- Turns a small eccentric motion into the feed stroke of a sewing machine's rear dog.
- Datum: centre of the eccentric, a disc 13.96 mm in diameter with 0.8 mm of throw.
- The feed bar hangs on a hardened 5.97 mm shoulder, 55 mm below the datum.
- Between them a hardened 4 mm pin acts as fulcrum. The user moves it from 16 to 34 mm below the datum's mean place, and the throw shifts that by 0.8 mm either way; it stays within 2 mm of the plumb line through that place.
- Play at the fulcrum is multiplied up to 3.6 times at the dog.
- Loads at the feed bar: 25 N along the feed, 65 N downward.
- The lever runs in a gap of 2.7 mm between feed bar and fulcrum arm.
- Hand-oiled, 1,444 cycles a minute; 30,000 a year.

With play multiplied up to 3.6 times, the fits matter more than strength. I stamp the lever from 2.5 mm DC01, case-harden it and grind both eyes and the slot. The slot is 4.03 mm wide on the 4 mm pin. The thickness leaves 0.1 mm on each side in the gap.

The slot's end centres lie 14.5 and 35.5 mm below the eccentric, so the pin never reaches an end.

The largest bending moment comes at the longest stitch, with the fulcrum 39 mm above the feed bar: 25 × 39 = 975 N·mm. The body is 16 mm wide there, 6 mm on each side of the slot, and sees 9.3 MPa from bending. The 65 N pull adds 65 / (2 × 6 × 2.5) = 2.2 MPa, which makes 11.5 MPa, still very little for this steel.

A 22 mm ring gives the eccentric's eye a 4 mm wall. Toward the foot, where the moment fades, the lever narrows to 11 mm.

CAD program (CadQuery, mm):

```python
"""Main feed lever, in the machine's coordinates with Y up.

The datum, the eccentric's centre, lies at (85, 82.8), drawn at the top of its throw.
"""

from math import acos, cos, radians, sin, sqrt
import cadquery as cq

MAIN = (85, 82)
FINE = 0.03
PLATE_T = 2.5
FEED_THROW = 0.8
FEED = dict(pivot=(133, 61), feed_arm=185, drop=55)
FEED_ARM_R = 48
FEED_CAM_D = 14
LENGTH_SLOT = 91


def polar(p, r, angle):
    return p[0] + r * cos(radians(angle)), p[1] + r * sin(radians(angle))


FEED_CAM = polar(MAIN, FEED_THROW, 90)
fulcrum = polar(FEED["pivot"], FEED_ARM_R, FEED["feed_arm"])
foot = polar(FEED_CAM, FEED["drop"], -90)

FEED_SLOT_W = 4 + FINE  # the eyes and the slot are ground, as the lever multiplies their play
slot_from, slot_to = -9.5, 11.5  # along the slot, from the fulcrum

head_r, body_r, foot_r = 22 / 2, 16 / 2, 11 / 2
blend = 2
body_y = foot[1] + 14
neck_y = FEED_CAM[1] - sqrt(head_r**2 - body_r**2)
shoulder_y = body_y - sqrt(body_r**2 - foot_r**2)
half = acos(foot_r / body_r) / 2
shoulder_mid = (body_r * cos(half), body_y - body_r * sin(half))

# Round head, body and foot, blended where they meet
lever = (
    cq.Workplane("XY", origin=(MAIN[0], 0, 0))
    .moveTo(body_r, neck_y)
    .threePointArc((0, FEED_CAM[1] + head_r), (-body_r, neck_y))
    .lineTo(-body_r, body_y)
    .threePointArc((-shoulder_mid[0], shoulder_mid[1]), (-foot_r, shoulder_y))
    .lineTo(-foot_r, foot[1])
    .threePointArc((0, foot[1] - foot_r), (foot_r, foot[1]))
    .lineTo(foot_r, shoulder_y)
    .threePointArc(shoulder_mid, (body_r, body_y))
    .close()
    .extrude(PLATE_T)
    .edges("|Z")
    .filter(lambda e: min(abs(e.Center().y - y) for y in (neck_y, shoulder_y)) < 0.01)
    .fillet(blend)
)

# Eyes for the feed cam and the foot, and the stitch length slot
result = (
    lever.faces(">Z")
    .workplane(origin=(0, 0, 0))
    .pushPoints([FEED_CAM])
    .hole(FEED_CAM_D)
    .pushPoints([foot])
    .hole(6)
    .pushPoints([polar(fulcrum, (slot_from + slot_to) / 2, LENGTH_SLOT)])
    .slot2D(slot_to - slot_from + FEED_SLOT_W, FEED_SLOT_W, LENGTH_SLOT)
    .cutThruAll()
)
```
